This part of a splash-proof micro servo sits between two covers, in a mount window of 23.7 x 13.0 mm, and holds motor and gears in line. Measured from the body's centre and the servo's bottom face, the joints are at heights 5.3 and 15.3 mm, each with a silicone gasket 0.55 wide that a 0.25 mm spigot presses to 0.5, and 1.2 mm screws pass at ±10.4, ±5.05. On the centreline it carries a 3.2 mm bush at -5.4 (4.0 x 0.4 flange, underside at 14.0) above a 9.0 mm potentiometer at 11.7 with a 3.14 mm nose; a 1.0 mm pin at 0.6, standing from 11.7 and loaded sideways with 35 N, whose lowest gear runs at 14.6; and at 6.1 a motor hanging from 13.6, 10 across with 8.0 mm flats and a 4.0 nose. A 10.2 mm wide board has its top at 7.3; 30,000 are needed yearly.

Everything hangs on the three axes staying 6.0 and 5.5 mm apart, so one 0.8 mm deck carries them all. I mould the part in PA6-GF30, with 0.5 degrees of draft, and ream the three seats in one jig afterwards.

Bosses under the deck lengthen the grip. The pin gets a 0.99 mm socket, 2.85 deep, and the bush a 3.17 mm seat whose lower mouth centres the potentiometer. A raised pad round the pin, at 14.55, keeps the lowest gear off the deck. Two walls, 8.15 apart, stand beside the motor's flats and stop it turning.

The outside is 23.2 x 12.5 mm. Each joint has a rebate 0.75 deep: 0.25 for the spigot and 0.5 for the pressed gasket. The room inside bends round the screws, which leaves a column for each 1.3 mm hole. Four ribs end at 7.3 to seat the board, and one pair also guides the potentiometer.

The model, in CadQuery:

```python
"""Middle case."""

from math import radians, tan
import cadquery as cq

LENGTH = 23.2
WIDTH = 12.5
Z_LOWER_SEAM = 5.3
Z_UPPER_SEAM = 15.3
DRAFT = 0.5
CORNER_R = 0.4
SEAM_BREAK = 0.06
RIB = 0.8
Z_DECK, DECK = 14.4, 0.8
Z_UNDER_DECK = Z_DECK - DECK
LEAD_IN, INSIDE_R, MOULDED_PLAY = 0.1, 0.2, 0.15
X_OUTPUT, PIN_DISTANCE = -5.4, 6.0
MOTOR_DISTANCE = 5.5
X_PIN = X_OUTPUT + PIN_DISTANCE
X_MOTOR = X_PIN + MOTOR_DISTANCE
SCREW_X, SCREW_Y = 10.4, 5.05
SCREW_PLACES = [(sx * SCREW_X, sy * SCREW_Y) for sx in (-1, 1) for sy in (-1, 1)]
SCREW_HOLE = 1.3
ROOM_X, ROOM_Y, COLUMN_R = 10.65, 5.25, 1.4  # the inside of all three parts at their open ends
SPIGOT_HIGH = 0.25
SPIGOT_PLAY = 0.02
SPIGOT_BYPASS = 0.75
GASKET_WIDE = 0.55
GASKET_SQUEEZED = 0.5
REBATE_X, REBATE_Y, REBATE_DEEP = SCREW_X + SCREW_HOLE / 2, SCREW_Y + SCREW_HOLE / 2, SPIGOT_HIGH + GASKET_SQUEEZED
GEAR_GAP = 0.2
END_PLAY = 0.1
Z_BOTTOM_GEAR = Z_DECK + GEAR_GAP
Z_PIN = 11.7
PIN_PRESSED = 0.99
PIN_DRILL = 0.9
UNREAMED = 0.5
PIN_BOSS_D, PIN_BOSS_DEEP, THRUST_D = 2.6, 3.5, 2.0
Z_PIN_THRUST = Z_BOTTOM_GEAR - END_PLAY / 2
DRILL_POINT = 118
DECK_BUSH_SEAT = 3.17
DECK_FLANGE_D, DECK_FLANGE_THICK, DECK_BOSS_D, Z_DECK_BOSS = 4.0, 0.4, 5.2, 11.7
Z_DECK_FLANGE = Z_DECK - DECK_FLANGE_THICK
MOTOR_FLATS = 8.0
MOTOR_NOSE_D = 4.0
POCKET_DEEP, SEAT_PLAY = 3.0, 0.03
POT_D = 9.0
DECK_SEATS = ((X_MOTOR, MOTOR_NOSE_D + SEAT_PLAY, Z_UNDER_DECK), (X_OUTPUT, DECK_BUSH_SEAT, Z_DECK_BOSS))
BOARD_THICK = 0.8
Z_BOARD = 6.5
X_BOARD_RIBS = (X_OUTPUT, 0.4)


def level(z):
    return cq.Workplane("XY", origin=(0, 0, z))


def downward(z):
    return cq.Workplane(cq.Plane(origin=(0, 0, z), xDir=(1, 0, 0), normal=(0, 0, -1)))


def drill_point(diameter):
    return diameter / 2 / tan(radians(DRILL_POINT / 2))


def rounded(long, wide, radius):
    return cq.Sketch().rect(long, wide).vertices().fillet(radius)


def screw_corners(bypass):
    """The four corners around the screws, bounded at the distance bypass from their axes."""
    places = [(x + bypass * x / SCREW_X, y + bypass * y / SCREW_Y) for x, y in SCREW_PLACES]
    return cq.Sketch().push(places).rect(4 * bypass, 4 * bypass).reset().vertices().fillet(bypass)


def gasket_opening(z, high):
    inset = SPIGOT_PLAY + GASKET_WIDE
    corners = level(z).placeSketch(screw_corners(SPIGOT_BYPASS + GASKET_WIDE)).extrude(high)
    return level(z).rect(2 * (REBATE_X - inset), 2 * (REBATE_Y - inset)).extrude(high).cut(corners)


def room(mouth, end):
    """The inside of a case part from its open end, with draft."""
    high = end - mouth
    # The screw columns are thickest at the closed end
    column_r = COLUMN_R + high * tan(radians(DRAFT))
    columns = downward(end).placeSketch(screw_corners(column_r)).extrude(high, taper=DRAFT)
    return (
        level(mouth)
        .rect(2 * ROOM_X, 2 * ROOM_Y)
        .extrude(high, taper=DRAFT)
        .faces(">Z")
        .edges()
        .fillet(INSIDE_R)
        .cut(columns)
    )


def pin_socket(diameter, mouth, floor):
    """A socket for the gear pin, drilled and reamed after moulding."""
    way = 1 if floor > mouth else -1
    drilled = floor + way * UNREAMED
    return (
        cq.Workplane("XZ", origin=(X_PIN, 0, 0))
        .polyline([
            (0, mouth), (diameter / 2 + LEAD_IN, mouth), (diameter / 2, mouth + way * LEAD_IN), (diameter / 2, floor), (PIN_DRILL / 2, floor),
            (PIN_DRILL / 2, drilled), (0, drilled + way * drill_point(PIN_DRILL)),
        ])
        .close()
        .revolve(360, (0, 0, 0), (0, 1, 0))
    )


def deck_seat(x, diameter, mouth):
    """A seat through the deck, with a lead-in from below."""
    return (
        cq.Workplane("XZ", origin=(x, 0, 0))
        .polyline([
            (0, mouth), (diameter / 2 + LEAD_IN, mouth), (diameter / 2, mouth + 2 * LEAD_IN),
            (diameter / 2, Z_DECK), (0, Z_DECK),
        ])
        .close()
        .revolve(360, (0, 0, 0), (0, 1, 0))
    )


def board_ribs(inner, high):
    """Four ribs on the side walls, from so far off the middle: the board's edges lie between those of case and cover."""
    return (
        downward(Z_UNDER_DECK)
        .pushPoints([(x, side * (inner + ROOM_Y + LEAD_IN) / 2) for x in X_BOARD_RIBS for side in (-1, 1)])
        .rect(RIB + LEAD_IN, ROOM_Y + LEAD_IN - inner)
        .extrude(high, taper=DRAFT)
    )


def make_middle_case():
    case = (
        level(Z_LOWER_SEAM)
        .placeSketch(rounded(LENGTH, WIDTH, CORNER_R))
        .extrude(Z_UPPER_SEAM - Z_LOWER_SEAM, taper=DRAFT)
        .faces("<Z")
        .edges()
        .chamfer(SEAM_BREAK)
    )
    # Room under the deck, with the board's ribs, whose first pair guides the potentiometer
    case = case.cut(room(Z_LOWER_SEAM, Z_UNDER_DECK))
    case = case.union(board_ribs((POT_D + MOULDED_PLAY) / 2, Z_UNDER_DECK - Z_BOARD - BOARD_THICK))
    # Tray over the deck and the gaskets' rebates
    case = case.cut(gasket_opening(Z_DECK, Z_UPPER_SEAM - Z_DECK))
    for z in (Z_LOWER_SEAM, Z_UPPER_SEAM - REBATE_DEEP):
        case = case.cut(level(z).placeSketch(rounded(2 * REBATE_X, 2 * REBATE_Y, SCREW_HOLE / 2)).extrude(REBATE_DEEP))
    # Motor pocket
    flat = (MOTOR_FLATS + MOULDED_PLAY) / 2
    for x, wide in ((X_MOTOR - flat - RIB / 2, 2 * ROOM_Y), (X_MOTOR + flat + RIB / 2, 2 * RIB)):
        case = case.union(level(Z_UNDER_DECK).center(x, 0).rect(RIB, wide).extrude(-POCKET_DEEP))
    # Bosses of the gear pin and of the deck's bush, the pin's thrust face and the recess for the bush's flange
    for x, d, deep in ((X_PIN, PIN_BOSS_D, PIN_BOSS_DEEP), (X_OUTPUT, DECK_BOSS_D, Z_UNDER_DECK - Z_DECK_BOSS)):
        case = case.union(downward(Z_UNDER_DECK).center(x, 0).circle(d / 2).extrude(deep, taper=DRAFT))
    case = case.union(level(Z_DECK).center(X_PIN, 0).circle(THRUST_D / 2).extrude(Z_PIN_THRUST - Z_DECK))
    case = case.cut(
        level(Z_DECK_FLANGE).center(X_OUTPUT, 0).circle((DECK_FLANGE_D + MOULDED_PLAY) / 2).extrude(DECK_FLANGE_THICK)
    )
    # The three axes' seats, reamed in one jig, and the screw holes
    case = case.cut(pin_socket(PIN_PRESSED, Z_PIN_THRUST, Z_PIN))
    for x, d, mouth in DECK_SEATS:
        case = case.cut(deck_seat(x, d, mouth))
    return case.cut(
        level(Z_LOWER_SEAM).pushPoints(SCREW_PLACES).circle(SCREW_HOLE / 2).extrude(Z_UPPER_SEAM - Z_LOWER_SEAM)
    )


result = make_middle_case()
```
